An air grinder is to be held by its nose, at the outer end of a frame with four posts. Datum: the piece's underside, toward the robot; the grinder's lever lies at 0°.

- Grinder: Ø40 body, measured before machining, front face at 15 mm. Its M35 × 1 nose runs on for 12 mm. A ring nut, Ø46 × 7, sits on the last 7 mm and pulls with 3.2 kN. The body houses a vane motor and must not be squeezed further back than 10 mm from its front face.
- Spindle flats for a spanner begin at 27.5 mm and must be reachable.
- Lever catch, 29 wide: keep a space 34 wide free, out to 44 mm from the axis and 3 mm above the datum; its outer corners may be rounded 6.
- Posts: Ø20, radius 50, at 45° and every 90°, ends at 2 mm. M8 × 30 screws from above bite 16 mm.

The cutter is knocked with 114 N at 70 mm. Room is Ø140. Five a year.

The grinder has to be located and clamped without pressure on its motor. A web 5 mm thick lies between its front face and the ring nut, and the nut's 3.2 kN passes straight through it. On the face's 205 mm² that is 16 MPa.

Below the web is a seat bored 0.04 over the measured body. Two M6 set screws, at 90° and 180°, take up that play. They bear 5.5 mm behind the face.

The piece is aluminium 6061-T6, Ø130 × 25, with rim and seat turned in one chucking, left bare. Above the web, a Ø47 recess sinks the nut to 2 mm above the top, so spanners reach the flats. Below, a Ø62 recess 3 deep runs out into a bay 34 wide for the catch.

The posts stand in Ø20.2 sockets, and the M8 heads are sunk 9 mm.

CAD program (build123d, mm):

```python
"""Front disc."""

from math import cos, hypot, radians, sin, tan
from build123d import *

FIT = 0.04  # play of the grinder's body in its seat, added to the bore
CLEAR = {1.6: 1.8, 3: 3.4, 4: 4.5, 5: 5.5, 6: 6.6, 8: 9}
COUNTERBORE = {4: 7.5, 5: 9.5, 6: 11, 8: 14}
BREAK = 0.3  # chamfer on the mouths of holes that a hand meets
DISC_D = 130
DISC_H = 25
POST_R = 50
POST_ANGLE = 45
SOCKET_D, SOCKET_EDGE = 20.2, 0.6
SOCKET_H = 2
POST_SINK = 9
HOUSING_D = 40  # the grinder is bought first: its seat is bored to the measured body plus FIT, and the ring nut is threaded to suit
SEAT_H, WEB_H, NUT_THREAD, CAP_D = 15, 5, 35, 46  # the grinder's seat in the front disc
RECESS_D, RECESS_H = 62, 3
BAY_X, BAY_W, BAY_CORNER = 44, 34, 6  # the recess runs out toward the lever, so that the catch swings free at any throttle
SET_ANGLES = (90, 180)
SET_Z = 9.5
SET_REACH = 28
DISC_OUT = [(DISC_D, 0, 0.5), (DISC_D, DISC_H, 0.7)]
FRONT_IN = [(RECESS_D, 0), (RECESS_D, RECESS_H), (HOUSING_D + FIT, RECESS_H, 0.5), (HOUSING_D + FIT, SEAT_H), (NUT_THREAD + 0.5, SEAT_H),
            (NUT_THREAD + 0.5, SEAT_H + WEB_H), (CAP_D + 1, SEAT_H + WEB_H), (CAP_D + 1, DISC_H, 0.5)]
DOWN = (Align.CENTER, Align.CENTER, Align.MAX)


def corners(contour, bore=False):
    """A contour's points (diameter, z), with its chamfers worked out."""
    points = []
    for k, (d, z, *edge) in enumerate(contour):
        if not edge:
            points.append((d, z))
            continue
        for n in (k - 1, k + 1):
            if 0 <= n < len(contour):
                share = edge[0] / hypot((contour[n][0] - d) / 2, contour[n][1] - z)
                points.append((d + (contour[n][0] - d) * share, z + (contour[n][1] - z) * share))
            else:
                points.append((d + edge[0] * (2 if bore else -2), z))
    return points


def half_section(contour, bore=False):
    points = [(d / 2, z) for d, z in corners(contour, bore)]
    with BuildSketch(Plane.XZ) as section:
        Polygon((0, points[0][1]), *points, (0, points[-1][1]), align=None)
    return section.sketch


def bore_section(contour):
    return half_section(contour, bore=True)


def polar(r, angle):
    return r * cos(radians(angle)), r * sin(radians(angle))


def circle_of(r, start=0, count=4):
    return [polar(r, start + k * 360 / count) for k in range(count)]


def on_top(points, z):
    return [Pos(x, y, z) for x, y in points]


def from_below(points, z):
    return [Pos(x, y, z) * Rot(180, 0, 0) for x, y in points]


def radial(r, angle, z):
    """A place on a round face: its z points outward and its x along the rim."""
    return Rot(0, 0, angle + 90) * Pos(0, -r, z) * Rot(90, 0, 0)


def hole(d, depth, point=False):
    Cylinder(d / 2, depth, align=DOWN, mode=Mode.SUBTRACT)
    if point:
        with Locations((0, 0, -depth)):
            Cone(0, d / 2, d / 2 / tan(radians(70)), align=DOWN, mode=Mode.SUBTRACT)


def mouth(d, edge=BREAK):
    Cone(d / 2 - edge, d / 2 + edge, 2 * edge, align=DOWN, mode=Mode.SUBTRACT)


def screw_hole(size, sink, through, broken=False):
    hole(COUNTERBORE[size], sink)
    hole(CLEAR[size], through)
    if broken:
        mouth(COUNTERBORE[size])


def post_socket():
    hole(SOCKET_D, SOCKET_H)
    Cone(SOCKET_D / 2, SOCKET_D / 2 + SOCKET_EDGE, SOCKET_EDGE, align=DOWN, mode=Mode.SUBTRACT)


with BuildPart() as disc:
    revolve(half_section(DISC_OUT), Axis.Z)
    revolve(bore_section(FRONT_IN), Axis.Z, mode=Mode.SUBTRACT)
    with BuildSketch():
        RectangleRounded(BAY_X, BAY_W, BAY_CORNER, align=(Align.MIN, Align.CENTER))
    extrude(amount=RECESS_H, mode=Mode.SUBTRACT)
    with Locations(*from_below(circle_of(POST_R, POST_ANGLE), 0)):
        post_socket()
    with Locations(*on_top(circle_of(POST_R, POST_ANGLE), DISC_H)):
        screw_hole(8, POST_SINK, DISC_H, broken=True)
    with Locations(*[radial(DISC_D / 2, angle, SET_Z) for angle in SET_ANGLES]):
        hole(CLEAR[6], SET_REACH, point=True)
        hole(6, (DISC_D - HOUSING_D) / 2 + 1)
        mouth(CLEAR[6])

result = disc.part
```
